The front end of a small servo motor has to carry the shaft's bearing and fix the motor to a steel plate. Take the plate's face as zero, with distances into the motor positive.

The plate has a 70 mm bore, 3.5 mm deep, and four M6 threads on a 90 mm circle at 45°. The bearing, 20 x 42 x 12, lies from 1 to 13 mm. A 19 mm shaft leaves toward the plate and is clamped there in a hub with its own bearing, so the motor must be free to find its centre by a few hundredths. The windings begin at 14.5 mm.

The motor's housing begins at 9 mm and is 80 mm square with its corners cut back to 52 mm flats. Its mouth is 72 mm across, widened to 74.4 mm over the first 2 mm for a 1.5 mm O-ring, and it has M3 threads at (22, 36) mm and every 90° from there. Peak torque is 7.2 N m. Dusty, sometimes damp; 500 a year.

Four diameters must share one axis: two spigots, the bearing's seat and the shaft's hole. So it is turned from 6061 bar, and then milled 80 mm square and drilled.

Both spigots are 0.08 mm under their bores, at 69.92 and 71.92 mm. That lets the motor settle on its clamped shaft instead of forcing it. The bearing's seat, 41.98 mm, is open toward the motor and ends in a shoulder. The 21 mm hole clears the shaft by 1 mm all round.

The square part is 9 mm thick. M3 heads sink 3.2 mm into the plate side, so the face seats flat, and 5.8 mm stays under them. The M6 holes lie in the corners that the housing leaves open, so those screws can be reached from behind. They carry little: 7.2 / (4 x 0.045) = 40 N each. The rear spigot ends at 13.5 mm, 1 mm short of the windings.

CAD program (CadQuery, mm):

```python
"""Motor flange. z = 0 is the end of the front spigot, 3 mm before the plate's face, and z runs into the motor.

Names that end in _X are stations on the same axis, counted so that the plate's face is at 61.
"""

import math
import cadquery as cq

EDGE = 0.5  # lead-in chamfer
SPIGOT_SLIP = 0.08  # comes off the spigots' diameters, so that the motor centres on its shaft
GRIP = 0.02  # comes off a bore that holds a dowel or an outer ring
CLEAR = {2.5: 2.9, 3: 3.4, 4: 4.5, 5: 5.5, 6: 6.6}
SINK = {3: 6, 4: 7.5, 6: 10.5}  # counterbores


def polar(radius, angles):
    return [(radius * math.cos(math.radians(a)), radius * math.sin(math.radians(a))) for a in angles]


def spaced(count, first=0):
    return [first + 360 * k / count for k in range(count)]


FRAME_W = 122
OUTER_X = FRAME_W / 2
FRONT_BEARING, FRONT_BEARING_X = (20, 42, 12), 62
MOTOR_W = 80
PILOT_D = 70
PILOT_L = 3
MOTOR_SCREWS = polar(45, spaced(4, 45))
HOUSING_X = 70
FRONT_O_RING = (72, 1.5)
FLANGE_X = OUTER_X - PILOT_L
FLANGE_R = 6
TIE = (36, 22)  # screws in the shoulders of the section, set like a pinwheel
COVER_SCREWS = [TIE, (-TIE[1], TIE[0]), (-TIE[0], -TIE[1]), (TIE[1], -TIE[0])]
SHIELD_SCREWS = [(y, x) for x, y in COVER_SCREWS]
TIE_SINK = 3.2
FRONT_BORE = FRONT_O_RING[0]
FRONT_SEAT = FRONT_BEARING_X - FLANGE_X
FLANGE_L = FRONT_SEAT + FRONT_BEARING[2] + EDGE
PLATE_END = HOUSING_X - FLANGE_X
SHAFT_R = 21 / 2
RELIEF_R = 36 / 2
RELIEF_EDGE = 0.4
BEARING_R = (FRONT_BEARING[1] - GRIP) / 2

plate = (
    cq.Workplane("XY", origin=(0, 0, PILOT_L))
    .rect(MOTOR_W, MOTOR_W)
    .extrude(PLATE_END - PILOT_L)
    .edges("|Z")
    .fillet(FLANGE_R)
    .pushPoints(MOTOR_SCREWS)
    .circle(CLEAR[6] / 2)
    .cutThruAll()
    .pushPoints(SHIELD_SCREWS)
    .circle(CLEAR[3] / 2)
    .cutThruAll()
    .pushPoints(SHIELD_SCREWS)
    .circle(SINK[3] / 2)
    .cutBlind(TIE_SINK)
)

front_spigot = (
    cq.Workplane("XY")
    .circle((PILOT_D - SPIGOT_SLIP) / 2)
    .extrude(PILOT_L)
    .faces("<Z")
    .edges()
    .chamfer(EDGE)
)

rear_spigot = (
    cq.Workplane("XY", origin=(0, 0, PLATE_END))
    .circle((FRONT_BORE - SPIGOT_SLIP) / 2)
    .extrude(FLANGE_L - PLATE_END)
    .faces(">Z")
    .edges()
    .chamfer(EDGE)
)

# shaft hole, relief and bearing seat, with their chamfers
bore = (
    cq.Workplane("XZ")
    .polyline(
        [
            (0, 0),
            (SHAFT_R + EDGE, 0),
            (SHAFT_R, EDGE),
            (SHAFT_R, FRONT_SEAT - 1 - EDGE),
            (SHAFT_R + EDGE, FRONT_SEAT - 1),
            (RELIEF_R, FRONT_SEAT - 1),
            (RELIEF_R, FRONT_SEAT - RELIEF_EDGE),
            (RELIEF_R + RELIEF_EDGE, FRONT_SEAT),
            (BEARING_R, FRONT_SEAT),
            (BEARING_R, FLANGE_L - EDGE),
            (BEARING_R + EDGE, FLANGE_L),
            (0, FLANGE_L),
        ]
    )
    .close()
    .revolve(360, (0, 0, 0), (0, 1, 0))
)

result = plate.union(front_spigot).union(rear_spigot).cut(bore)
```
